Behind a robot arm's base, cables run from its rear connector down through the worktop, and this part roofs them over and closes the far end. Two side sheets, cut afterwards to follow its outline and welded to it, have inner faces 96 mm apart; measured from the arm's shoulder axis, the base ends 162 mm behind, fittings on it reach 131 mm above the worktop, two tubes run back 126 mm up to 348 mm behind before they turn down, and a back frame begins at 531 mm. The arm's inner link swings past beside it, 180 mm up, and the outer link can carry the quill over it, whose lower end is 143 mm up when fully raised; use is indoors, by students, and 60 are needed a year.

Roof and rear end can be one strip if the roof curves down to the worktop, which saves a cross seam and leaves no rear corner to knock. The strip is 2 mm DC01 steel, 96 mm wide, laser-cut and rolled, then powder-coated once the cover is welded.

It starts 165 mm behind the shoulder, 3 mm clear of the base, and runs level at 151 mm for 101 mm. That leaves 18 mm over the fittings and keeps the roof 29 mm below the link's level. From there it falls on a 213 mm radius and ends 3.4 mm above the worktop, about 468 mm back and well short of the back frame. The radius keeps about 6 mm over the tubes at 348 mm, where they turn down.

The roof does not clear the quill: fully raised, that still ends 8 mm below the roof's top, and strikes the cover if the outer link folds back over it. Lowering the roof is no cure, since a tool on the quill hangs lower still and the fittings need their 131 mm. Whoever sets up the arm's controller is therefore asked to bar the quill, before the arm is first run, from the space over the cover, 70 mm to each side of the middle and back to 468 mm, widened all round by more than 14 mm, the radius of the quill's lower collar, which comes down past the roof's edge when the quill is lowered beside it, or by more than the tool's reach from the quill's axis if that is greater. The 70 mm take in the feet by which the side sheets are screwed down; with 50 mm, the collar could still strike the screw heads of the hatches in those sheets, which stand out 4 mm further.

The part in build123d (millimetres):

```python
"""Cover top."""

import math
from functools import cache
from build123d import *

SHEET = 2  # thickness
COVER_FRONT = -165
COVER_HALF = 50
COVER_HEIGHT = 151
COVER_ARC = (-266, 213)


def polar(r, angle, centre=(0, 0)):
    return centre[0] + r * math.cos(math.radians(angle)), centre[1] + r * math.sin(math.radians(angle))


XZ = Plane((0, 0, 0), (1, 0, 0), (0, -1, 0))  # sketch in x and z; its height is -y


def cover_arc(grow=0):
    """Three points on the arc: the level roof's end, halfway, and the foot just above the worktop."""
    x, r = COVER_ARC[0], COVER_ARC[1] + grow
    centre, foot = (x, COVER_HEIGHT - COVER_ARC[1]), SHEET * 2
    end = 180 - math.degrees(math.asin((foot - centre[1]) / r))
    return [polar(r, 90 + (end - 90) * k / 2, centre) for k in range(3)]


@cache
def make_cover_top():
    outer, inner = cover_arc(), cover_arc(-SHEET)
    centre = Vector(COVER_ARC[0], COVER_HEIGHT - COVER_ARC[1])
    inner[1:] = [centre + (Vector(p) - centre) * (1 - SHEET / COVER_ARC[1]) for p in outer[1:]]
    with BuildPart() as top:
        with BuildSketch(XZ):
            with BuildLine():
                ThreePointArc(*outer)
                ThreePointArc(*inner)
                Line(outer[2], inner[2])
                Polyline(outer[0], (COVER_FRONT, outer[0][1]), (COVER_FRONT, inner[0][1]), inner[0])
            make_face()
        extrude(amount=COVER_HALF - SHEET, both=True)
    return top.part


result = make_cover_top()
```
